Former for one coil of a pickup, with adjustable poles. Datum: middle of its underside, x lengthwise, z up.

- Winding: 5,050 turns of 0.063 mm wire plus 0.2 mm tape, 3.3 to 4.2 kilohm. Both wire ends leave downward.
- Poles: six M3 steel screws at x = ±5, ±15, ±25, crests 2.92 to 2.99 mm. Heads are 5 mm across, undersides at z = 8.2. They must go down 1 mm and stop there, turn by hand, and keep their setting.
- A cover presses on it at z = 10.
- Below lies a steel bar, 57 x 7 mm, on a plate at z = −3.
- Two 2.2 mm thread-forming screws come up at x = ±20 and reach z = 5.7.
- A 3 mm lead lies on the plate along y = 5.25. It must be held against 30 N, between x = 13 and 27.
- Room: x ±34.5, y −9.25 to +9.65.
- Potted in wax at 65 °C.
- 100,000 a year.

ABS stands the 65 °C wax and moulds in thin walls. Two side slides form the winding channel, so the flanges have 1° draft and no undercut.

The body is 67 x 18 x 10 mm. A 7 mm round-ended core and 1.2 mm flanges leave a 7.6 mm window, where a 4 mm build holds the wire at 52% copper. The start lead passes a 1 mm hole beside the core; the finish lead lies in a notch in the rim, outside the tape.

Each pole has a 5.2 mm counterbore, 2.8 mm deep. Its floor at z = 7.2 stops the head after 1 mm. Below it, a 3 mm long land is moulded at 2.82 to 2.90 mm, so even the thinnest screw bites. The rest of the bore widens downward for release.

Pilot holes average about 1.8 mm where the screws bite. Three more holes core out the thick places between poles.

Three ribs underneath, 0.6 mm high at x = 16, 20 and 24, squeeze the lead to 2.4 mm. The grip is still to be tested.

The model, in FreeCAD:

```python
"""Screw bobbin."""

import math

import FreeCAD as App
import Part
from FreeCAD import Vector

POLES, PITCH = 6, 10
SPAN = (POLES - 1) * PITCH
POLE_X = [i * PITCH - SPAN / 2 for i in range(POLES)]
FIX_X = [-2 * PITCH, 2 * PITCH]                 # bobbin screws, between the outer poles
THREAD = 3
BOBBIN_L, BOBBIN_W, BOBBIN_H = 67, 18, 10
FLANGE, FLANGE_R, CORE_W, ROOT_R, DRAFT = 1.2, 0.4, 7, 0.3, 1
SCREW_BORE, SCREW_LAND = THREAD - 0.1, 3        # the pole screw's crests bite into this land, whose grip keeps the setting
COUNTERBORE_D, COUNTERBORE_DEPTH = 5.2, 2.8
PILOT_D, CORING_D = 1.55, 2.3                   # at the top; the pilot is 1.8 where its screw bites
CORING_X = [-PITCH, 0, PITCH]
LEAD_HOLE, START = 1, (29.5, 0)                 # the start lead is threaded here before winding; at both ends
NOTCH_W, NOTCH_ANGLE = 1.2, -45                 # the finish lead is laid into this notch in the flange's rim after winding; at both ends
RIB_L, RIB_W, RIB_H, RIB_Y, RIB_SLOPE = 4.5, 1.5, 0.6, 6, 30    # cord grip under the screw bobbin: it pinches the lead against the plate
RIB_PITCH = 4
RIB_X = [FIX_X[1] + i * RIB_PITCH for i in (-1, 0, 1)]  # by a bobbin screw and the plate's hole where the 3 mm lead leaves, away from the heat where the cover is soldered to the plate
COIL_BUILD = 4
TAPE_T = 0.2
WOUND_R = CORE_W / 2 + COIL_BUILD


def along(xs, y=0):
    return [Vector(x, y, 0) for x in xs]


def both_ends(x, y):
    return [Vector(x, y, 0), Vector(-x, -y, 0)]


def slot(length, width, height):
    """A round-ended bar along X that stands on the XY plane, centred on the origin."""
    r = width / 2
    s = length / 2 - r
    a, b, c, d = Vector(-s, -r, 0), Vector(s, -r, 0), Vector(s, r, 0), Vector(-s, r, 0)
    outline = Part.Wire([
        Part.LineSegment(a, b).toShape(),
        Part.Arc(b, Vector(s + r, 0, 0), c).toShape(),
        Part.LineSegment(c, d).toShape(),
        Part.Arc(d, Vector(-s - r, 0, 0), a).toShape(),
    ])
    return Part.Face(outline).extrude(Vector(0, 0, height))


def winding_channel(length, width):
    """The room between a bobbin's flanges; it opens to both sides, the way that the mould's slides leave."""
    gain = width / 2 * math.tan(math.radians(DRAFT))
    low, high = FLANGE, BOBBIN_H - FLANGE
    section = [(0, low), (width / 2, low - gain), (width / 2, high + gain),
               (0, high), (-width / 2, high + gain), (-width / 2, low - gain), (0, low)]
    outline = Part.makePolygon([Vector(-length / 2, y, z) for y, z in section])
    channel = Part.Face(outline).extrude(Vector(length, 0, 0))
    channel = channel.cut(slot(SPAN + CORE_W, CORE_W, BOBBIN_H))

    # the edges around the core, without its upright ones
    x_max, y_max = (SPAN + CORE_W) / 2 + 0.5, CORE_W / 2 + 0.5
    roots = []
    for edge in channel.Edges:
        box = edge.BoundBox
        if (box.XMin > -x_max and box.XMax < x_max
                and box.YMin > -y_max and box.YMax < y_max
                and box.ZLength < 1):
            roots.append(edge)
    return channel.makeFillet(ROOT_R, roots)


def cored_holes(xs, d, height):
    """Holes that are d wide at their top and open downward with the mould's draft."""
    r = d / 2 + height * math.tan(math.radians(DRAFT))
    return [Part.makeCone(r, d / 2, height, p) for p in along(xs)]


def by_notch(r):
    """The place in a bobbin's plan that lies r from the centre of the winding's end, toward the notch."""
    angle = math.radians(NOTCH_ANGLE)
    return SPAN / 2 + r * math.cos(angle), r * math.sin(angle)


def bobbin():
    body = slot(BOBBIN_L, BOBBIN_W, BOBBIN_H)
    rim = [e for e in body.Edges if e.BoundBox.ZMin > BOBBIN_H - 0.1]
    body = body.makeFillet(FLANGE_R, rim)
    body = body.cut(winding_channel(BOBBIN_L + 2, BOBBIN_W + 2))
    body = body.cut(cored_holes(FIX_X, PILOT_D, BOBBIN_H))
    body = body.cut(cored_holes(CORING_X, CORING_D, BOBBIN_H))
    body = body.cut([Part.makeCylinder(LEAD_HOLE / 2, BOBBIN_H / 2, p) for p in both_ends(*START)])
    notch = slot(2 * NOTCH_W, NOTCH_W, BOBBIN_H / 2).rotated(Vector(0, 0, 0), Vector(0, 0, 1), NOTCH_ANGLE)
    return body.cut([notch.translated(p) for p in both_ends(*by_notch(WOUND_R + TAPE_T + NOTCH_W))])


inset = RIB_H * math.tan(math.radians(RIB_SLOPE))
rib = Part.makeWedge(
    -RIB_W / 2, 0, -RIB_L / 2, -RIB_L / 2 + inset, -RIB_W / 2 + inset,
    RIB_W / 2, RIB_H, RIB_L / 2, RIB_L / 2 - inset, RIB_W / 2 - inset,
).rotated(Vector(0, 0, 0), Vector(1, 0, 0), -90)        # narrows downward
ribs = [rib.translated(p) for p in along(RIB_X, RIB_Y)]

result = bobbin()
result = result.cut([Part.makeCylinder(SCREW_BORE / 2, BOBBIN_H, p) for p in along(POLE_X)])
result = result.cut([
    Part.makeCylinder(COUNTERBORE_D / 2, COUNTERBORE_DEPTH, p + Vector(0, 0, BOBBIN_H - COUNTERBORE_DEPTH))
    for p in along(POLE_X)
])
result = result.cut(cored_holes(POLE_X, SCREW_BORE, BOBBIN_H - COUNTERBORE_DEPTH - SCREW_LAND))
result = result.fuse(ribs).removeSplitter()
Part.show(result)
```
